The turning column of a robot stands on this part: lift, two motors and cover. Places are (x, y) in mm from the turning axis; patterns of four lie at 45°.

- Hub below: 160 mm face with a 111.95 mm spigot, 4 mm high; twelve M8 screws on a 139 mm circle. Cables rise through it.
- Two uprights at (0, ±150), each with four M8 threads at (±24, ±10) from there.
- Turning motor at (71.8, 154.1): 40 mm pilot, four M5 on 52 mm.
- Lift motor at (73.9, −98.3): 50 mm pilot, four M5 on 70 mm. It shifts 5 mm either way, in line with the screw, to tension a belt. Its screws go down through the disc into a loose nut plate, 60 mm square.
- Lift screw at (133, 0): its 32 mm bearing rests on the disc, in a housing with four M5 on 57 mm; its 22 mm nut passes through.
- M6 screws: cover at (±196.3, ±135.1), rubber stops at (100, ±205).
- Load: 2.5 kN at the lift screw.
- Surrounding opening: 262 mm radius. Damp air. Fifty a year.

Everything here bolts to one plane, so the part is a flat disc. At 500 mm across it holds the outermost screws and clears the opening by 12 mm.

The lift screw stands 53 mm outside the hub's 160 mm face. There 2.5 kN gives 132 N m. Counting only 150 mm of width, 10 mm of steel sees about 53 MPa, so S235 will do.

The outline and large openings are laser-cut. The hub's bore and the turning motor's pilot must hold the gears' centre distance, so they are milled in one set-up together with the lift motor's slot. That slot and its four screw slots point at the lift screw and allow 10 mm of travel. Two of the screw slots break 2.6 mm into the big one. At either end of the travel one screw so loses about half the steel round it, and the other three hold the motor on the nut plate. The sharp points between the slots are filed off.

The lift screw's hole is 27 mm, which lets the nut through and still leaves a ledge of 2.5 mm all round under the 32 mm bearing, which brings the screw's load down on the plate. The M5 holes round it and the M6 holes are tapped in the plate. The disc is zinc plated.

The model, in CadQuery:

```python
"""Turntable."""

import math
import cadquery as cq


def polar(radius, angle, centre=(0, 0)):
    return (centre[0] + radius * math.cos(math.radians(angle)), centre[1] + radius * math.sin(math.radians(angle)))


def circle_of(diameter, count, start=0, centre=(0, 0)):
    return [polar(diameter / 2, start + 360 * k / count, centre) for k in range(count)]


def four(x, y, centre=(0, 0)):
    return [(centre[0] + a * x, centre[1] + b * y) for a in (-1, 1) for b in (-1, 1)]


COLUMN_OFFSET = 20
CLEAR = {2: 2.2, 2.5: 2.7, 3: 3.4, 4: 4.5, 5: 5.5, 6: 6.6, 8: 9, 10: 11}
BEARINGS = {6206: (30, 62, 16), 6201: (12, 32, 10), 6000: (10, 26, 8), 6807: (35, 47, 7), 6808: (40, 52, 7), 608: (8, 22, 7), 606: (6, 17, 6), 684: (4, 9, 4)}  # all sealed on both sides (2RS) and greased for life
PILOT_PLAY = 0.05
MODULE = 2
PINION_TEETH = 30
YAW_TEETH = 140
YAW_RING = (115, 240, 28, 139, 217, 12, 8)
TABLE_BORE = 112
TABLE_T = 10
TABLE_D = 500
YAW_SERVO, YAW_SERVO_ANGLE = (60, 40, 52, 5, 50), 65
YAW_SERVO_R = MODULE * (YAW_TEETH + PINION_TEETH) / 2
COLUMN_SCREW_R, COLUMN_SCREW_ANGLE = 255, 32  # about the axis of one half of the cover, at x = -COLUMN_OFFSET
UPRIGHT_Y = (130, 170)
UPRIGHT_SCREWS = (24, 10)
SCREW_X = 133
SCREW_HOUSING = (70, 10, 44, 25, 57)  # flange and its thickness, body and its height, bolt circle
BUFFER_FOOT = (100, 205)
BELT_SPAN = 114.7
BELT_ANGLE = 239
BELT_TAKE_UP = 10
SERVO_60 = (60, 50, 70, 5, 14, 30, 165)  # flange, pilot, bolt circle, thread, shaft and its length, body

COLUMN_SCREWS = [polar(COLUMN_SCREW_R, side * COLUMN_SCREW_ANGLE, (-COLUMN_OFFSET, 0)) for side in (-1, 1)]
YAW_SERVO_AT = polar(YAW_SERVO_R, YAW_SERVO_ANGLE)
LIFT_SERVO_AT = polar(BELT_SPAN, BELT_ANGLE, (SCREW_X, 0))
UPRIGHT_FEET = [p for side in (-1, 1) for p in four(*UPRIGHT_SCREWS, (0, side * sum(UPRIGHT_Y) / 2))]
BUFFER_FEET = [(BUFFER_FOOT[0], side * BUFFER_FOOT[1]) for side in (-1, 1)]


def turntable_blank():
    pilot = SERVO_60[1] + 0.5
    return (
        cq.Workplane("XY")
        .circle(TABLE_D / 2)
        .circle(TABLE_BORE / 2)
        .extrude(TABLE_T)
        .faces(">Z")
        .workplane(origin=(0, 0, 0))
        .pushPoints(circle_of(YAW_RING[3], YAW_RING[5]) + UPRIGHT_FEET)
        .hole(CLEAR[8])
        .pushPoints([YAW_SERVO_AT])
        .hole(YAW_SERVO[1] + PILOT_PLAY)
        .pushPoints(circle_of(YAW_SERVO[2], 4, 45, YAW_SERVO_AT))
        .hole(CLEAR[5])
        # the motor slides in this slot to tension the belt
        .pushPoints([LIFT_SERVO_AT])
        .slot2D(BELT_TAKE_UP + pilot, pilot, BELT_ANGLE)
        .cutBlind(-TABLE_T)
        .pushPoints([(SCREW_X, 0)])
        .hole(BEARINGS[6201][1] - 5)
        .pushPoints(circle_of(SCREW_HOUSING[4], 4, 45, (SCREW_X, 0)))
        .hole(5)
        .pushPoints(four(*COLUMN_SCREWS[1]) + BUFFER_FEET)
        .hole(6)
    )


def belt_slots():
    return (
        cq.Workplane("XY")
        .pushPoints(circle_of(SERVO_60[2], 4, 45, LIFT_SERVO_AT))
        .slot2D(BELT_TAKE_UP + CLEAR[5], CLEAR[5], BELT_ANGLE)
        .extrude(TABLE_T)
    )


def make_turntable():
    return turntable_blank().cut(belt_slots())


result = make_turntable()
```
